Under the closing tab of a glove's wrist sits the half of the fastening that moves.

- The tab is 30 mm wide and ends in a half circle of 15 mm radius. Its end lies 7 mm along the flat top of the wrist band. Behind that, the tab follows the band's roll of 22.5 mm radius.
- The tab's underside is 2 mm above the band.
- Facing it on the band is hook tape, 1 mm thick and 30 mm wide. It runs from well beyond the tab's end back to 58 degrees round the roll. It lies square across the wrist, and the tab crosses it at 20 degrees; their middle lines meet where the roll begins.
- Pull along the tab: 20 N.
- The wearer needs a free rim at the tab's end to lift it.
- It is opened several times a day, next to knitted sleeves. Ten are needed a year.

The facing tape has the hooks, so this is loop tape, and the soft half is the one that swings about near sleeves. Between tab and hooks there is 2 - 1 = 1 mm. The loop tape is 1.5 mm thick, so the hooks sink 0.5 mm into the pile.

It is set in 4 mm from the tab's sides and round end, which gives the fingertip its free rim. That makes it 22 mm wide, with a round end of 11 mm radius. It runs back to 58 degrees, where the hooks stop.

The patch is 27 mm long and has about 540 mm². As the tab crosses the hook tape at an angle, one rear corner of the patch overhangs the hooks by about 2 mm, which leaves some 530 mm² to grip. The 20 N come to 0.038 N/mm² in shear, which ordinary hook and loop should hold; a pull test will confirm it. It is cut flat and rolled with the tab.

The model, in FreeCAD:

```python
"""Loop patch."""

import FreeCAD as App
import Part
from FreeCAD import Vector

FAR = 300
CUFF_R = 22.5
HOOK_WRAP = 58
HOOK_THICK = 1
PILE_INSET, PILE_THICK, PILE_SINK = 4, 1.5, 0.5  # loop tape under the tab, into which the hooks sink
TAB_WIDTH = 30
TAB_REACH = 7
TAB_LIFT = HOOK_THICK + PILE_THICK - PILE_SINK


def rolled(width, lift, thick, wrap, reach=0):
    """A band on the cuff: flat for reach, then round the little-finger side through wrap degrees."""
    section = Part.Face(Part.makePolygon([
        Vector(-width / 2, 0, lift),
        Vector(width / 2, 0, lift),
        Vector(width / 2, 0, lift + thick),
        Vector(-width / 2, 0, lift + thick),
        Vector(-width / 2, 0, lift),
    ]))
    band = section.revolve(Vector(0, 0, -CUFF_R), Vector(1, 0, 0), wrap)
    if reach:
        flat = Part.makeBox(width, reach, thick, Vector(-width / 2, 0, lift))
        band = band.fuse(flat).removeSplitter()
    return band


inset = PILE_INSET
lift = TAB_LIFT - PILE_THICK
thick = PILE_THICK
wrap = HOOK_WRAP

r = TAB_WIDTH / 2 - inset
y = TAB_REACH - TAB_WIDTH / 2

# Plan of the patch: straight sides and a round end
end = Part.Arc(Vector(r, y, -FAR), Vector(0, y + r, -FAR), Vector(-r, y, -FAR)).toShape()
sides = Part.makePolygon([
    Vector(-r, y, -FAR),
    Vector(-r, -FAR, -FAR),
    Vector(r, -FAR, -FAR),
    Vector(r, y, -FAR),
])
plan = Part.Face(Part.Wire([end] + sides.Edges))

part = rolled(TAB_WIDTH, lift, thick, wrap, TAB_REACH)
part = part.common(plan.extrude(Vector(0, 0, 2 * FAR)))

result = part.removeSplitter()
Part.show(result)
```
